Close the rear and sides of a cart's chassis, under its deck. Datum: centreline, operator's face, floor (x, y, z).
- Deck underside: z 246. M5 screws, on washers 15 across and 2 thick: (±304, 120), (±200, 26); x 304 at y 300, 600, 900, 1170; x −304 at y 285, 945, 1060, 1170. Rivets, 4 mm with 12 mm heads: (±304, 680) and (±304, 980). A bumper lip starts at x ±313 and y 17.
- Castors swivel at (±232, 195): wheel tops z 150, forks 46 in radius above.
- Belly pan, ±282 wide: underside falls from z 167 at y 663 to z 40 at y 768, and ends at y 932.
- Drive wheels: 200 across, axle y 1108, outer face x ±278.
- Left side: 40 mm valve at y 480, z 180; battery 140 wide, y 780 to 920, z 42 to 162, slides out behind a cover with M5 screws at y 752 (z 110, 182) and y 975 (z 55, 182); 10 mm brake rod at y 979, z 92, moves 18 toward y 1029, z 179 when pulled.
- Hosed daily. 200 a year.

One skin round three sides leaves no seams at the rear corners. It is 2 mm 5052 sheet, laser-cut from a blank about 2.86 m long, flanged, rolled at R20 and powder coated.

The walls stand at x ±285, which leaves the castor forks 5 mm. The lower edge is at 167, 17 above the castor wheels. It drops to 40 to cover the belly pan, then steps up to 212 over the drive wheels, 12 above their tops.

The flanges turn outward to x ±312 and y 18, 1 mm short of the bumper's lip. Their screw holes are 9 mm for M5, because a rolled wall this long scatters.

In the left wall, the battery's way is 150 wide and open at the bottom, with 5 mm at each side of the pack. The valve has a notch 52 wide. The brake rod has a slot 16 wide, whose end centres lie 22 apart. Four clinch-nut holes take a battery cover.

CAD program (build123d, mm):

```python
"""Skirt."""

from build123d import *

X, Y, Z = Vector(1, 0, 0), Vector(0, 1, 0), Vector(0, 0, 1)
SIDES = (1, -1)
CLINCH = {4: (5.4, 7.9), 5: (6.4, 8.7), 6: (8.75, 11.1)}  # self-clinching nuts: hole, body
RIVET_FLOAT = 6.5
BODY_FLOAT = 9
WIDTH = 660
LENGTH = 1260
HALF = WIDTH / 2
SKIN = 2  # aluminium panels, folded at an inner radius of one thickness
SHELL_SCREW_IN = 26
CONSOLE_SCREWS = [(s * (HALF - SHELL_SCREW_IN), 120) for s in SIDES] + [(s * 200, SHELL_SCREW_IN) for s in SIDES]
BOX_SCREW_YS = {1: (300, 600, 900, 1170), -1: (285, 945, 1060, 1170)}  # by side
BOX_SCREWS = [(s * (HALF - SHELL_SCREW_IN), y) for s in SIDES for y in BOX_SCREW_YS[s]] + [(s * 200, LENGTH - SHELL_SCREW_IN) for s in SIDES]
SKIRT_RIVETS = [(s * (HALF - SHELL_SCREW_IN), y) for s in SIDES for y in (680, 980)] + [(s * 80, LENGTH - SHELL_SCREW_IN) for s in SIDES]  # they hold the skirt while the box that stands on the deck is off
TUBE = 40
FRAME_Z = 206
FRAME_TOP = FRAME_Z + TUBE
DRAIN_AT = (0, 480)
SKIRT_HALF = 285
SKIRT_REAR = 45
SKIRT_END = 1200
SKIRT_CORNER = 20
SKIRT_FLANGE = 27
SKIRT_EDGE, BELLY_Z, BELLY_YS, ARCH_Y, ARCH_Z, SKIRT_ROUND = 167, 40, (660, 765), 1004, 212, 12
WHEEL_D = 200
AXLE_Y = 1108
AXLE_Z, MOTOR_RISE = WHEEL_D / 2, 45  # the motor lies behind and above the axle
MODULE_1 = 1
MOTOR_TEETH = 17
FIRST_TEETH = 79
MODULE_2 = 1.25
LAY_TEETH = 18
FINAL_TEETH = 84
LAY_AT = MODULE_2 * (LAY_TEETH + FINAL_TEETH) / 2
MOTOR_AT = LAY_AT + MODULE_1 * (MOTOR_TEETH + FIRST_TEETH) / 2
RELEASE_REACH = 100
RELEASE_TURN = 75
RELEASE_SLOT = (22, 16)
BATTERY_AT = (-151, 850)
BATTERY_WAY = (150, 140)
COVER_SCREWS = [(752, 110), (752, 182), (975, 55), (975, 182)]
VALVE_Z = 180
VALVE_WAY = (52, 26)
UP = (Align.CENTER, Align.CENTER, Align.MIN)


def at(x=0.0, y=0.0, z=0.0, up=Z, right=None):
    """A place whose own z points along up."""
    return Location(Plane(origin=(x, y, z), z_dir=up, x_dir=right or (Y if abs(Vector(up).X) > 0.9 else X)))


def rods(places, d, length, way=Z, mode=Mode.ADD):
    """Round bars that start at these places and run along way."""
    with Locations(*[at(*place, up=way) for place in places]):
        Cylinder(d / 2, length, align=UP, mode=mode)


def holes(places, d, depth, way=Z):
    rods(places, d, depth, way, Mode.SUBTRACT)


def pad(place, size, radius, depth, mode=Mode.ADD):
    """A rounded rectangle at a place, drawn out along that place's z."""
    with BuildSketch(Plane(place)) as outline:
        RectangleRounded(size[0], size[1], radius)
    extrude(outline.sketch, amount=depth, mode=mode)


def flange(a, b, wall_way, flange_way, width, t=SKIN):
    """A square bend and its flange. The outer faces would meet on the line a to b; the wall begins two thicknesses from it."""
    a, b, r = Vector(a), Vector(b), 2 * t
    with BuildSketch(Plane(origin=a, x_dir=wall_way, z_dir=wall_way.cross(flange_way))) as section:
        with BuildLine():
            CenterArc((r, r), r, 180, 90)
            CenterArc((r, r), t, 180, 90)
            Line((r, 0), (r, t))
            Polyline((0, r), (0, width), (t, width), (t, r))
        make_face()
    extrude(section.sketch, amount=(b - a).length, dir=(b - a).normalized())


def wrap(half, closed_y, open_y, radius, z0, z1):
    """A wall with two rolled corners, shut at one end and open at the other."""
    reach = abs(open_y - closed_y)
    with BuildSketch(Plane.XY.offset(z0)) as plan:
        with Locations((0, open_y)):
            RectangleRounded(2 * half, 2 * reach, radius)
            RectangleRounded(2 * (half - SKIN), 2 * (reach - SKIN), radius - SKIN, mode=Mode.SUBTRACT)
        with Locations((0, (open_y + closed_y) / 2)):
            Rectangle(2 * half + 2, reach, mode=Mode.INTERSECT)
    extrude(plan.sketch, amount=z1 - z0, dir=Z)


def outlined(plane, corners, depth, mode=Mode.ADD):
    """An outline of (u, v) or (u, v, radius) corners, drawn out along the plane's normal."""
    extrude(outline_of(plane, corners), amount=depth, dir=plane.z_dir, mode=mode)


def outline_of(plane, corners):
    with BuildSketch(plane) as outline:
        Polygon(*[c[:2] for c in corners], align=None)
        for u, v, radius in (c for c in corners if len(c) == 3):
            fillet(outline.vertices().sort_by_distance((u, v, 0))[0], radius)
    return outline.sketch


MOTOR_YZ = Vector(AXLE_Y, AXLE_Z) + Vector(-MOTOR_AT, 0).rotate(Axis.Z, -MOTOR_RISE)
RELEASE_TIP, RELEASE_PASS = [MOTOR_YZ + Vector(reach, 0).rotate(Axis.Z, -MOTOR_RISE - RELEASE_TURN) for reach in (RELEASE_REACH, RELEASE_REACH - RELEASE_SLOT[0] / 2)]

top, low = FRAME_TOP - 2 * SKIN, BELLY_Z - 10
side = [(0, low), (0, SKIRT_EDGE), (BELLY_YS[0], SKIRT_EDGE, SKIRT_ROUND), (BELLY_YS[1], BELLY_Z, SKIRT_ROUND), (ARCH_Y, BELLY_Z, 4), (ARCH_Y, ARCH_Z, SKIRT_ROUND), (LENGTH, ARCH_Z), (LENGTH, low)]
straight = SKIRT_HALF - SKIRT_CORNER - 5
with BuildPart() as skirt:
    wrap(SKIRT_HALF, SKIRT_REAR, SKIRT_END, SKIRT_CORNER, low, top)
    outlined(Plane.YZ.offset(-HALF), side, WIDTH, Mode.SUBTRACT)
    flange((-straight, SKIRT_REAR + SKIN, FRAME_TOP), (straight, SKIRT_REAR + SKIN, FRAME_TOP), -Z, -Y, SKIRT_FLANGE + SKIN)
    for s in SIDES:
        x = s * (SKIRT_HALF - SKIN)
        flange((x, SKIRT_REAR + SKIRT_CORNER + 5, FRAME_TOP), (x, SKIRT_END, FRAME_TOP), -Z, X * s, SKIRT_FLANGE + SKIN)
    holes([(x, y, FRAME_TOP) for x, y in CONSOLE_SCREWS + BOX_SCREWS if y < SKIRT_END], BODY_FLOAT, SKIN, -Z)
    holes([(x, y, FRAME_TOP) for x, y in SKIRT_RIVETS if y < SKIRT_END], RIVET_FLOAT, SKIN, -Z)
    pad(at(-SKIRT_HALF, DRAIN_AT[1], VALVE_Z, X), (VALVE_WAY[0], 2 * VALVE_WAY[1]), 6, SKIN, Mode.SUBTRACT)
    with BuildSketch(Plane.YZ.offset(-SKIRT_HALF)):  # the brake's release handle rises toward the motor as it is pulled
        SlotCenterPoint(RELEASE_PASS, RELEASE_TIP, RELEASE_SLOT[1])
    extrude(amount=SKIN, mode=Mode.SUBTRACT)
    pad(at(-SKIRT_HALF, BATTERY_AT[1], BELLY_Z, X), (BATTERY_WAY[0], 2 * BATTERY_WAY[1]), 6, SKIN, Mode.SUBTRACT)
    holes([(-SKIRT_HALF, y, z) for y, z in COVER_SCREWS], CLINCH[5][0], SKIN, X)

result = skirt.part
```
